An extension spring holds two robot rods together. At each end its loop hooks over a small cross pin, held between two steel link plates. We need that pin.

The plates are 3 mm thick, with 4.5 mm holes, and their inner faces stand 26.4 mm apart. The spring pulls midway between them. Its loop is closed, of 4 mm round wire, with an opening of 10.5 × 13 mm. At assembly the loop passes over one end of the pin before the second plate goes on. Afterwards it must stay in the middle, also when the robot accelerates hard.

The pull is 289 N in service and 564 N when a rod is lifted off its ball. The plates come off when the spring is changed. The joint is open to the air of a dry hall. Twelve pins go into each robot, so we need 1,800 a year.

The loop must slide over one end and then stay put, which suggests a plain round pin with a shallow groove. It is 8 mm in diameter, so it passes the 10.5 mm opening easily. The groove has a 3 mm radius and leaves 7 mm at its floor. The 4 mm wire settles in it, and the pull keeps it there.

Between the plates' middles the span is 29.4 mm. At 564 N the bending moment is 564 × 29.4 / 4 = 4,150 N mm, which gives 123 MPa at the groove. Stainless 303 carries that and turns freely. It needs no coating that the wire could rub off.

Both ends have M4 threads, 8.5 mm deep, so a single screw holds each plate to the pin. The drilled holes stop short of the middle and leave the groove's floor solid. Length is 26.4 mm, with 0.3 mm chamfers. The whole pin is lathe work from bar.

CAD program (FreeCAD, mm):

```python
"""Spring pin."""

import math
import FreeCAD as App
import Part
from FreeCAD import Vector

PITCH = {3: 0.5, 4: 0.7, 5: 0.8, 6: 1, 8: 1.25, 10: 1.5, 16: 2}
LINK_SCREW = 4
PIN_L = 26.4
PIN_TAP = 8.5
SPRING_PIN_D, GROOVE_D, GROOVE_W = 8, 7, 6


def spun(*points):
    """A solid of revolution about Z through (radius, height) points."""
    corners = [Vector(r, 0, z) for r, z in points]
    profile = Part.Face(Part.makePolygon(corners + corners[:1]))
    return profile.revolve(Vector(0, 0, 0), Vector(0, 0, 1), 360)


def tap_drill_depth(d, depth):
    return depth + 3 * PITCH[d]


def tapped_hole(d, depth):
    """A blind thread from z = 0 down, over its tap drill."""
    core, floor = (d - PITCH[d]) / 2, tap_drill_depth(d, depth)
    return spun((0, 0), (0, -floor - core * math.tan(math.radians(20))), (core, -floor), (core, -depth), (d / 2, -depth), (d / 2, 0))


PIN_CHAMFER = 0.3


def tapped_pin(d):
    pin = Part.makeCylinder(d / 2, PIN_L, Vector(0, 0, -PIN_L / 2))
    pin = pin.makeChamfer(PIN_CHAMFER, [e for e in pin.Edges if isinstance(e.Curve, Part.Circle)])
    hole = tapped_hole(LINK_SCREW, PIN_TAP)
    top = hole.translated(Vector(0, 0, PIN_L / 2))
    bottom = hole.mirror(Vector(0, 0, 0), Vector(0, 0, 1)).translated(Vector(0, 0, -PIN_L / 2))
    return pin.cut(top).cut(bottom)


pin = tapped_pin(SPRING_PIN_D)
pin = pin.cut(Part.makeTorus((GROOVE_D + GROOVE_W) / 2, GROOVE_W / 2))

result = pin
Part.show(result)
```
